- One conductor of the ten-contact row in an HDMI socket; 20,000,000 a year.
- Measure y back from the mouth and z up from a plane 1.0 mm above the board.
- A spring in the plug wipes along its downward face at z 2.175, between y 2.8 and 6.5, for 10,000 matings. The spring supplies the force.
- It is embedded in a plastic tongue, z 2.225 to 3.125, whose nose is at y 1.5, and in a block from y 6.5 to 11.55 with its underside at z -0.8. The plug must not be able to lift its front end.
- Its lower end is soldered to a surface pad at z -1.0, reaching y 12.9.
- Neighbours in the row are 1.00 mm away. A second row, offset by 0.50 mm, turns down at y 10.9 and shares the line of pads.
- 40 V, 0.5 A; at most 30 milliohms, including the touch with the plug.

Since the plug brings the spring, this part need not flex, and conductivity decides the metal. Brass C260 strip, 0.2 mm thick, gives about 13 milliohms from tip to foot and leaves the rest for the touching point. Phosphor bronze would nearly double that.

A fast progressive die cuts and bends it. The tips stay on a carrier through plating and moulding. The blade gets gold over nickel for wear, and the foot is tinned.

The blade is 0.45 mm wide. Ahead of it, a 35° ramp lifts the tip 0.3 mm into the tongue, so at least 0.2 mm of plastic covers it and the plug cannot catch it. The tip ends at y 1.6, just inside the nose.

Behind the blade the strip necks to 0.3 mm and turns down at y 10.3, ahead of the other row. At the shared 0.50 mm pitch, 0.3 mm feet leave 0.2 mm between neighbours. Bends have a 0.3 mm inside radius.

The model, in CadQuery:

```python
"""Lower contact."""

from math import radians, tan
import cadquery as cq

MOUTH_H = 4.55
TONGUE_T = 0.9
BLADE_W = 0.45
SEAT_Z = -1.0  # top of the 1.6 circuit board
SMALL_R = 0.15
SHELL_T = 0.4
CONTACT_T, CONTACT_R, TAIL_W, BLADE_PROUD = 0.2, 0.3, 0.3, 0.05
TIP_Y, RAMP_Y, RAMP_ANGLE = 1.6, 1.95, 35  # the carrier is snapped off just inside the nose
BLADE_YS, NECK_L, FOOT_Y = (2.8, 9.45), 0.3, 12.9
LOWER_DROP_Y = 10.3
SHELL_H = MOUTH_H + 2 * SHELL_T
MID_Z = SHELL_H / 2
BLADE_RISE = TONGUE_T / 2 + BLADE_PROUD - CONTACT_T  # from the middle of the tongue to the back of a blade


def slant(angle):
    return tan(radians(angle))


def both_sides(corners):
    """A half outline, followed by its mirror image."""
    return corners + [(-u, *rest) for u, *rest in reversed(corners)]


def prism(plane, corners, reach):
    """A solid from corners (u, v, radius), reaching equally far to both sides of the plane."""
    base = cq.Workplane(plane).workplane(offset=-reach)
    body = base.polyline([corner[:2] for corner in corners]).close().extrude(2 * reach)
    for u, v, radius in corners:
        if radius:
            middle = base.plane.toWorldCoords((u, v, reach)).toTuple()
            body = body.edges(cq.selectors.NearestToPointSelector(middle)).fillet(radius)
    return body


# Buried tip, ramp, blade, drop and solder foot
TIP_Z, FOOT_Z = MID_Z - CONTACT_T / 2, SEAT_Z + CONTACT_T / 2
BLADE_Z = TIP_Z - BLADE_RISE
LOWER_PATH = [(TIP_Y, TIP_Z), (RAMP_Y, TIP_Z), (RAMP_Y + BLADE_RISE / slant(RAMP_ANGLE), BLADE_Z),
              (LOWER_DROP_Y, BLADE_Z), (LOWER_DROP_Y, FOOT_Z), (FOOT_Y, FOOT_Z)]
CONTACT_EDGE = [(TAIL_W / 2, BLADE_YS[0] - NECK_L, SMALL_R), (BLADE_W / 2, BLADE_YS[0], SMALL_R),
                (BLADE_W / 2, BLADE_YS[1], SMALL_R), (TAIL_W / 2, BLADE_YS[1] + NECK_L, SMALL_R)]

# The section of the sheet: its corners lie on the mitres of the middle line
half_t = CONTACT_T / 2
ramp_mitre = half_t * slant(RAMP_ANGLE / 2)
mitres = [0, ramp_mitre, ramp_mitre, half_t, half_t, 0]
inner_r, outer_r = CONTACT_R, CONTACT_R + CONTACT_T
upper_radii = [0, outer_r, inner_r, outer_r, inner_r, 0]
lower_radii = [0, inner_r, outer_r, inner_r, outer_r, 0]
upper = [(y + m, z + half_t, r) for (y, z), m, r in zip(LOWER_PATH, mitres, upper_radii)]
lower = [(y - m, z - half_t, r) for (y, z), m, r in zip(LOWER_PATH, mitres, lower_radii)]

strip = prism("YZ", upper + lower[::-1], BLADE_W)
outline = prism("XY", both_sides([(TAIL_W / 2, 0, 0), *CONTACT_EDGE, (TAIL_W / 2, FOOT_Y, 0)]), SHELL_H)

result = strip.intersect(outline)
```
